A bag-palletizing robot's forearm carries the wrist and 90 kg, driven by up to 5,200 N m about its elbow axis (x = y = 0, z along it). The reducer's 260 mm face lies at z = 10, with sixteen M12 threads on a 160 mm circle and a 10 mm pin at x = 118. Its 284 mm case turns against this part from z = 1 down, and its grease comes in through this part, to the 54 mm bore in the middle of that face. A 6 mm gauge pin, which zeroes the elbow's encoder, enters the rim toward the axis at 164.5° to x and z = -30. A 180 mm square motor sits at z = 45: spigot 114.3 mm, four M12 screws on 200 mm, shaft seal 68 mm. At x = 1,030 a parallel pivot needs two tapered roller bearings, 60 x 95 x 23, with 95 mm seals, between fork cheeks at z = ±49. Harness plates with two M8 screws, 36 apart, sit at (168, 133, 103) and (467, 46, 90), in lines at 108° and -10° to x. Stop buffers with M8 studs sit at (232, -43, -71) and (204, -3, -71), facing -y and +y. The hall is dusty; 200 a year.

Weight out here loads every axis behind it, so I cast the limb in A356 as a closed box with walls of about 12 mm. Sand casting round one core suits 200 a year. The hollow is shut at both ends, so two windows in the +z face hold the core and let its sand out.

The box tapers toward the wrist as the bending falls. At peak torque the section at the second window sees 2,000 N m on about 225,000 mm³, or 9 MPa. Stiffness and castable walls set the sizes, not strength.

The motor sits in a dish, with 35 mm of metal between it and the reducer. The sixteen screws pass through that wall from counterbores under the motor, wide enough for hardened washers that spread their load on the aluminium. At the tip, a boss 138 across and 90 wide takes the bearing cups from both sides against an inner rib, 4 mm clear of each cheek.

The part in build123d (millimetres):

```python
"""Forearm."""

import math
from collections import namedtuple
from functools import cache
from build123d import *

ARM_ANGLE = 56.5
FORE_LENGTH, FORE_ANGLE = 1030, -18        # forearm and upper link
DRAFT = 1.5
STOCK = 3
LEAD_IN = 0.8
Thread = namedtuple("Thread", "pitch core clear head sink key")      # ISO coarse threads and ISO 4762 heads
M = {3: Thread(0.5, 2.5, 3.4, 5.5, 6.5, 2.5), 4: Thread(0.7, 3.3, 4.5, 7, 8, 3), 5: Thread(0.8, 4.2, 5.5, 8.5, 10, 4),
     6: Thread(1, 5, 6.6, 10, 11, 5), 8: Thread(1.25, 6.8, 9, 13, 15, 6), 10: Thread(1.5, 8.5, 11, 16, 18, 8),
     12: Thread(1.75, 10.2, 13.5, 18, 20, 10), 16: Thread(2, 14, 17.5, 24, 26, 14), 20: Thread(2.5, 17.5, 22, 30, 33, 17)}
DOWEL = (10, 20)
GAUGE_HOLE = (6, 10)                       # a gauge with two pins enters a joint's pair of holes only in the pose as drawn, and so zeroes its encoder
ELBOW_GAUGE = 90


def evenly(count, start=0):
    return tuple(start + 360 * k / count for k in range(count))


Motor = namedtuple("Motor", "side length spigot pcd bolt shaft reach key key_high draw cap cap_high plug hand kg name")
ELBOW_MOTOR = Motor(180, 230, 114.3, 200, 12, 35, 79, 10, 3, 10, 104, 38, 26, 1, 20, "AC servo motor 180 frame 380 V 3 kW 19 N m at 1500 rpm, 4000 at most, 13 A, 35 A at peak, brake, encoder")
MOTOR_WALL = 35
Reducer = namedtuple("Reducer", "carrier body flange length top bottom case_pcd case_count case_bolt pcd angles bolt dowels bore sun crank ratio kg name")
ELBOW_GEAR = Reducer(260, 284, 325, 128, 80, 105, 304, 16, 12, 160, evenly(16, 11.25), 12, (0,), 54, 30, 70, 129, 44, "cycloidal reducer size 320E 129:1 3136 N m")
DOWEL_INSET = 12
Groove = namedtuple("Groove", "angle start end wide deep")
ELBOW_GROOVE = Groove(90, 22, 112, 8, 8)
Pivot = namedtuple("Pivot", "journal outer wide cup collar seal_wide boss length gap nut nut_high pitch bolt pcd cap cap_pcd cap_bolt")
MAIN_PIVOT = Pivot(60, 95, 23, 17.5, 70, 8, 138, 78, 5, 80, 11, 2, 10, 46, 130, 112, 6)       # ISO 355 32012X, KM12
RIB_HIGH = 4
CUP_GRIP = 0.04
FORE_PARTING, FORE_RING, FORE_DISH, FORE_FACE, FORE_BACK, FORE_SEAT = 10, 336, 308, 100, -50, 45
FORE_ROWS = ((30, -160, 160, -47, 93), (150, -128, 168, -47, 93), (280, -88, 160, -47, 90), (440, -58, 141, -46, 82), (600, -46, 119, -45, 72),
             (750, -48, 95, -44, 61), (890, -60, 69, -43, 48), (1022, -62, 56, -42, 41))
FORE_ROOM_ROWS = ((80, -135, 152, -35, 81), (185, -104, 154, -35, 80), (300, -71, 145, -35, 77), (440, -46, 129, -34, 70), (600, -34, 107, -33, 60),
                  (770, -37, 80, -32, 47), (890, -48, 57, -31, 36), (1000, -50, 45, -30, 30))
FORE_WINDOWS = ((316, 54, -7, 126, 54), (632, 44, -9, 110, 38))     # x, y, angle, length, width
FORE_CLAMPS = ((146, 200, 108, 103), (536, 34, -10, 90))
TIP_LAND = (79, 14)                                             # bore and width, between the wrist's cups
FORE_TIP, WINDOW_FRAME = 45, (10, 92)                           # the frame round the first window: width, top
FORE_PADS = ((402, 472, 62, 112, 86), (290, 390, 20, 110, -51))     # from and to in x and y, face
FORE_STOP, FORE_STOP_FOOT, FORE_BUFFERS = (184, 254, -44, -2), -90, ((232, -1), (204, 1))      # x and side of each buffer
ELBOW_WASHER, ELBOW_SINK = (13, 24, 2.5), 15.5                  # hardened washers spread the carrier screws' load on the aluminium
CLAMP_BOLTS = (-52, -88)
SIDE, FLIP = Rot(90, 0, 0), Rot(180, 0, 0)


def polar(radius, angle):
    return radius * math.cos(math.radians(angle)), radius * math.sin(math.radians(angle))


def turn(angle):
    return Rot(0, 0, angle)


def depth(z):
    return Pos(0, 0, z)


ELBOW_FACE = FORE_SEAT - MOTOR_WALL
DOWEL_HOLE = (DOWEL[0], DOWEL[1] / 2)


def contour(corners):
    """A flat face through corners (x, y) or (x, y, radius)."""
    points, runs = [Vector(*c[:2]) for c in corners], []
    for k, (corner, at) in enumerate(zip(corners, points)):
        back, on = (points[k - 1] - at).normalized(), (points[(k + 1) % len(points)] - at).normalized()
        half, radius = math.radians(back.get_angle(on)) / 2, sum(corner[2:])
        middle = at + (back + on).normalized() * (radius / math.sin(half) - radius) if radius else at
        runs.append((at + back * (radius / math.tan(half)), middle, at + on * (radius / math.tan(half))))
    edges = []
    for run, after in zip(runs, runs[1:] + runs[:1]):
        if (run[0] - run[2]).length > 1e-6:
            edges.append(Edge.make_three_point_arc(*run))
        edges.append(Edge.make_line(run[2], after[0]))
    face = Face(Wire(edges))
    return face if face.normal_at().Z > 0 else Face(Wire([e.reversed() for e in edges[::-1]]))


def oblong(x0, x1, y0, y1, radius=0):
    return contour(((x0, y0, radius), (x1, y0, radius), (x1, y1, radius), (x0, y1, radius)))


def disc(d, x=0, y=0):
    return Face(Wire.make_circle(d / 2, Plane((x, y, 0))))


def prism(face, z0, z1):
    return Solid.extrude(depth(z0) * face, (0, 0, z1 - z0))


def slab(face, z0, z1, parting, edge=0, draft=DRAFT):
    """A cast boss, rib or pocket from z0 to z1: widest at the parting, its free ends rounded."""
    widest = min(max(parting, z0), z1)
    with BuildPart() as body:
        for end in sorted({z0, z1} - {widest}):
            with BuildPart(mode=Mode.PRIVATE) as half:
                extrude(face, amount=abs(end - widest), taper=draft)
                if edge:
                    fillet(half.edges().group_by(Axis.Z)[-1], edge)
            add(depth(widest) * (half.part if end > widest else half.part.mirror(Plane.XY)))
    return body.part


def turned(outline):
    """A solid of revolution about Z through corners (r, z) or (r, z, radius)."""
    with BuildPart() as body:
        revolve(SIDE * contour(outline), Axis.Z)
    return body.part


def limb(rows, parting, far, near):
    """A cast beam lofted along X through rows (x, y0, y1, z0, z1), drafted from the parting, its far and near edges rounded."""
    lean = math.tan(math.radians(DRAFT))
    with BuildPart() as body:
        for x, y0, y1, z0, z1 in rows:
            with BuildSketch(Plane.YZ.offset(x)):
                if parting is None:
                    add(contour(((y0, z0, far), (y1, z0, far), (y1, z1, near), (y0, z1, near))))
                else:
                    low, high = lean * (parting - z0), lean * (z1 - parting)
                    add(contour(((y0, parting), (y0 + low, z0, far), (y1 - low, z0, far), (y1, parting), (y1 - high, z1, near), (y0 + high, z1, near))))
        loft()
    return body.part


def ring(at, pcd, angles):
    return [at * Pos(*polar(pcd / 2, angle)) for angle in angles]


def spots(at, points):
    return [at * Pos(*point) for point in points]


def radial(radius, angle, z):
    return turn(angle) * Pos(radius, 0, z) * Rot(0, 90, 0)


def cut(cutter, places=(Location(),)):
    add([place * cutter for place in places], mode=Mode.SUBTRACT)


def drilled_blind(places, d, deep):
    cut(turned(((0, 0.5), (d / 2, 0.5), (d / 2, -deep), (0, -deep - 0.3 * d))), places)


def reamed(places, d, deep):
    """H7, with room below for the reamer's lead."""
    cut(prism(disc(d), -deep - 0.4 * d, 0.5), places)


def threaded(places, size, deep):
    """Threads that go through their wall."""
    cut(prism(disc(size), -deep, 0.5), places)


def tapped(places, size, deep):
    """Blind threads, drilled three pitches deeper."""
    core, floor = M[size].core / 2, deep + 3 * M[size].pitch
    cut(turned(((0, 0.5), (size / 2, 0.5), (size / 2, -deep), (core, -deep), (core, -floor), (0, -floor - 0.6 * core))), places)


def grease_ports(places, deep, size=10):
    """Threaded at the mouth, drilled on through the wall."""
    tapped(places, size, 12)
    drilled_blind(places, M[size].core, deep)


def grooved(at, groove):
    """A radial groove with round ends; at lies on the axis, in the face."""
    with BuildSketch(mode=Mode.PRIVATE) as slot:
        SlotCenterPoint(((groove.start + groove.end) / 2, 0), (groove.end, 0), groove.wide)
    cut(prism(slot.face(), -groove.deep, 0.5), [at])


def counterbored(places, size, sink, deep, across=0):
    wide, narrow = (across or M[size].sink) / 2, M[size].clear / 2
    cut(turned(((0, 0.5), (wide, 0.5), (wide, -sink), (narrow, -sink), (narrow, -deep), (0, -deep))), places)


Seat = namedtuple("Seat", "at face steps cored")      # a face skimmed over a diameter, bores (diameter, depth) under it, and the cored hole


def machined(seats):
    for seat in seats:
        outline = [(0, STOCK + 2)]
        if seat.face:
            outline += [(seat.face / 2, STOCK + 2), (seat.face / 2, 0)]
        if seat.steps:
            mouth = seat.steps[0][0] / 2
            outline += [(mouth + LEAD_IN, STOCK + 2)] * (not seat.face) + [(mouth + LEAD_IN, 0), (mouth, -LEAD_IN)]
            for k, (d, deep) in enumerate(seat.steps):
                outline += [(d / 2, -seat.steps[k - 1][1])] * bool(k) + [(d / 2, -deep)]
        cut(turned(outline + [(0, outline[-1][1])]), [seat.at])


def seat_back(pivot):
    """From a boss's inner face to the pin's shoulder, which the first cone stops on."""
    return pivot.seal_wide + 1


def cup_seat(pivot):
    """The bore for a cup with a seal in front of it."""
    return pivot.outer - CUP_GRIP, seat_back(pivot) + pivot.wide


def rib_bore(pivot):
    return pivot.outer - 2 * RIB_HIGH


def motor_bolts(motor, at):
    return ring(at, motor.pcd, evenly(4, 45))


def carrier_dowels(gear, at):
    """On the casting that the carrier's face lies against; x points away from the axis."""
    return [at * turn(angle) * Pos(gear.carrier / 2 - DOWEL_INSET, 0) * FLIP for angle in gear.dowels]


def clamp_at(x, y, direction, z, facing=Location()):
    return Pos(x, y, z) * turn(direction) * facing


def clamp_pad(at):
    """The seat and the two threads for a harness clamp's plate."""
    return Seat(at * Pos(sum(CLAMP_BOLTS) / 2, 0), 78, (), 0), spots(at, [(x, 0) for x in CLAMP_BOLTS])


def pad_boss(at, deep):
    return at * slab(oblong(CLAMP_BOLTS[1] - 16, CLAMP_BOLTS[0] + 16, -17, 17, 15), -deep, STOCK, -deep)


TIP = Pos(FORE_LENGTH, 0)
FORE_BUFFER_PLACES = [Pos(x, FORE_STOP[3 if side > 0 else 2], FORE_BACK + 10) * Rot(-side * (90 + DRAFT), 0, 0) * Pos(0, side * 31) for x, side in FORE_BUFFERS]
FORE_CLAMP_PLACES = [clamp_at(*clamp) for clamp in FORE_CLAMPS]
FORE_PLUG = Pos(*polar(ELBOW_GROOVE.end, ELBOW_GROOVE.angle), FORE_SEAT)
TIP_STEPS, TIP_CORE = (cup_seat(MAIN_PIVOT), (rib_bore(MAIN_PIVOT), FORE_TIP - TIP_LAND[1] / 2)), TIP_LAND[0] - 2 * STOCK - 1
FORE_SEATS = [
    Seat(depth(FORE_SEAT), 264, ((ELBOW_MOTOR.spigot, 5), (68, 15), (58, MOTOR_WALL + STOCK + 1)), 0),
    Seat(depth(ELBOW_FACE - 5) * FLIP, ELBOW_GEAR.body + 4, ((ELBOW_GEAR.carrier, 5),), 0),
    Seat(TIP * depth(FORE_TIP), MAIN_PIVOT.boss + 4, (*TIP_STEPS, (TIP_LAND[0], FORE_TIP + TIP_LAND[1])), TIP_CORE - 2),
    Seat(TIP * depth(-FORE_TIP) * FLIP, MAIN_PIVOT.boss + 4, TIP_STEPS, TIP_CORE - 2),
    *[clamp_pad(at)[0] for at in FORE_CLAMP_PLACES]]


@cache
def forearm_room():
    with BuildPart() as room:
        add(limb(FORE_ROOM_ROWS, None, 10, 12))
        cut(prism(disc(FORE_RING - 2), -100, 200))
        cut(prism(disc(MAIN_PIVOT.boss - 8, FORE_LENGTH), -100, 200))
        for x, y, angle, length, width in FORE_WINDOWS:
            add(Pos(x, y) * turn(angle) * slab(oblong(-length / 2, length / 2, -width / 2, width / 2, 16), 20, 120, 0, 0, 1))
    return room.part


@cache
def forearm_skin():
    with BuildPart() as fore:
        add(limb(FORE_ROWS, FORE_PARTING, 14, 20))
        add(slab(disc(FORE_RING), FORE_BACK, FORE_FACE, FORE_PARTING, 5))
        add(slab(disc(MAIN_PIVOT.boss, FORE_LENGTH), -FORE_TIP - STOCK, FORE_TIP + STOCK, FORE_PARTING))
        add([pad_boss(at, 24) for at in FORE_CLAMP_PLACES])
        add(slab(oblong(*FORE_STOP, 5), FORE_STOP_FOOT, FORE_BACK + 10, FORE_PARTING, 2))
        for *outline, face in FORE_PADS:
            add(slab(oblong(*outline, 6), *sorted((face, face - math.copysign(10, face))), FORE_PARTING, 1.5))
        (x, y, angle, length, width), (rim, top) = FORE_WINDOWS[0], WINDOW_FRAME
        add(Pos(x, y) * turn(angle) * slab(oblong(-length / 2 - rim, length / 2 + rim, -width / 2 - rim, width / 2 + rim, 14), top - 12, top, FORE_PARTING, 1.5))
        cut(turned(((0, FORE_SEAT + 2), (124, FORE_SEAT + 2), (128, FORE_SEAT - 1), (FORE_DISH / 2 - 3, FORE_SEAT - 1, 16), (FORE_DISH / 2, FORE_FACE + 10),
                    (0, FORE_FACE + 10))))
        cut(slab(disc(FORE_DISH - 6), FORE_BACK - 5, ELBOW_FACE - 5 - STOCK, -100, 8))
        cut(slab(disc(TIP_CORE, FORE_LENGTH), FORE_PARTING, 60, 100))
        cut(slab(disc(TIP_CORE, FORE_LENGTH), -60, FORE_PARTING, -100))
    return fore.part


with BuildPart() as fore:
    add(forearm_skin())
    cut(forearm_room())
    machined(FORE_SEATS)
    counterbored(ring(depth(FORE_SEAT), ELBOW_GEAR.pcd, ELBOW_GEAR.angles), ELBOW_GEAR.bolt, ELBOW_SINK, MOTOR_WALL + 1, across=ELBOW_WASHER[1] + 2)
    reamed(carrier_dowels(ELBOW_GEAR, depth(ELBOW_FACE)), *DOWEL_HOLE)
    reamed([radial(FORE_RING / 2 - 0.5, ARM_ANGLE - FORE_ANGLE + ELBOW_GAUGE, -30)], *GAUGE_HOLE)
    threaded([Pos(820, 14, 55)], 8, 14)
    grooved(depth(ELBOW_FACE) * turn(ELBOW_GROOVE.angle) * FLIP, ELBOW_GROOVE)
    grease_ports([FORE_PLUG], MOTOR_WALL + 0.5)
    tapped(motor_bolts(ELBOW_MOTOR, depth(FORE_SEAT)), ELBOW_MOTOR.bolt, 22)
    tapped([place for at in FORE_CLAMP_PLACES for place in clamp_pad(at)[1]] + FORE_BUFFER_PLACES, 8, 14)

result = fore.part
```
